Please design the driven wheel of a toy quadcopter's rotor. It brings the motor's 45,800 rpm down to 7,500 rpm and passes on up to 5.8 mN m.

- Pinion: brass, 9 teeth, module 0.35, pressure angle 20°, profile shift +0.5. The running centre distance is 11.2 mm.
- Datum: the lower face of the bush flange above the wheel, measured downward. The pinion's teeth lie from 2.4 to 5.6 mm.
- The rotor's pull lifts the wheel against that flange, which is 5 mm across. Leave 0.4 mm of end play.
- Shaft: 2.1 mm knurled seat, entering from below. Its 3.4 mm head stops against the wheel's underside, 5.0 mm down.
- The pod's floor, open along its middle, is 5.5 mm down.

It runs dry, next to a warm motor, and its weight is carried in flight. 400,000 a year.

45,800 to 7,500 rpm is 6.11 : 1, so nine pinion teeth call for 55. At module 0.35 the two pitch circles then add up to the 11.2 mm centre distance. The pinion's shift of +0.5 is matched by −0.5 here, which gives a tip diameter of 19.6 mm. Each tooth is 0.1 mm thinner for backlash.

Acetal runs dry against brass, and injection moulding forms the teeth in one shot. The face is 2.1 mm wide and lies wholly within the pinion's 3.2 mm. The tooth force is only 5.8 / 9.6 = 0.6 N.

The rim under the teeth is about 1.2 mm thick and the web 1.1 mm, so they cool alike. Six 3.4 mm holes lighten the web. The hub rises 4.6 mm to grip the shaft 0.08 mm tight, and its top is the thrust face. A 45-degree chamfer guides the shaft in from below.

CAD program (CadQuery, mm):

```python
"""Main gear. The z axis is the shaft's and points up; the brief's datum, the lower face of the bush flange, is at z = 29.9."""

import math
import cadquery as cq

SEAM = 32
EAR_THICK = 1.6
EAR_Z = SEAM - EAR_THICK
MODULE = 0.35
GEAR_TEETH = 55
SHIFT = 0.5
GEAR_TIP, GEAR_Z, GEAR_FACE, END_PLAY = 19.6, 24.9, 2.1, 0.4
BUSH_FLANGE = 0.5
SHAFT_SEAT = 2.1
KNURL_PRESS = 0.08
GEAR_HUB_TOP = EAR_Z - BUSH_FLANGE - END_PLAY


def tan(degrees):
    return math.tan(math.radians(degrees))


def polar(r, angle):
    return (r * math.cos(math.radians(angle)), r * math.sin(math.radians(angle)))


def level(z):
    return cq.Workplane("XY", origin=(0, 0, z))


def involute_wheel(plane, teeth, shift, tip, backlash):
    """The outline of a spur gear with a pressure angle of 20 degrees; one tooth lies on +x."""
    pitch = MODULE * teeth / 2
    base, root = pitch * math.cos(math.radians(20)), pitch - MODULE * (1.25 - shift)
    involute = lambda r: math.degrees(math.tan(math.acos(base / r)) - math.acos(base / r))
    thick = MODULE * (math.pi / 2 + 2 * shift * tan(20)) - backlash
    half = lambda r: math.degrees(thick / 2 / pitch) + involute(pitch) - involute(max(r, base))
    radii = [root + (tip / 2 - root) * k / 5 for k in range(6)]
    step = 360 / teeth
    outline = plane.moveTo(*polar(root, -half(root)))
    for k in range(teeth):
        at = 360 * k / teeth
        rise, fall = ([polar(r, at + side * half(r)) for r in radii] for side in (-1, 1))
        outline = (
            outline.spline(rise[1:], includeCurrent=True)
            .lineTo(*fall[-1])
            .spline(fall[-2::-1], includeCurrent=True)
            .threePointArc(polar(root - 0.04, at + step / 2), polar(root, at + step - half(root)))
        )
    return outline.close()


wheel = (
    involute_wheel(level(GEAR_Z), GEAR_TEETH, -SHIFT, GEAR_TIP, 0.1)
    .extrude(GEAR_FACE)
    .rotate((0, 0, 0), (0, 0, 1), 180 + 180 / GEAR_TEETH)
)
recess = level(GEAR_Z + 1.1).circle(15.6 / 2).extrude(GEAR_HUB_TOP - GEAR_Z - 1.1, taper=-3)

hub_height = GEAR_HUB_TOP - GEAR_Z - 1
hub = level(GEAR_Z + 1).circle(4.2 / 2 + hub_height * tan(2)).extrude(hub_height, taper=2)

holes = level(GEAR_Z).polarArray(5, 0, 360, 6).circle(3.4 / 2).extrude(2)
bore = level(GEAR_Z).circle((SHAFT_SEAT - KNURL_PRESS) / 2).extrude(GEAR_HUB_TOP - GEAR_Z)
lead_in = level(GEAR_Z).circle((SHAFT_SEAT + 0.5) / 2).extrude(0.4, taper=45)

result = wheel.cut(recess).union(hub).cut(holes).cut(bore).cut(lead_in)
```
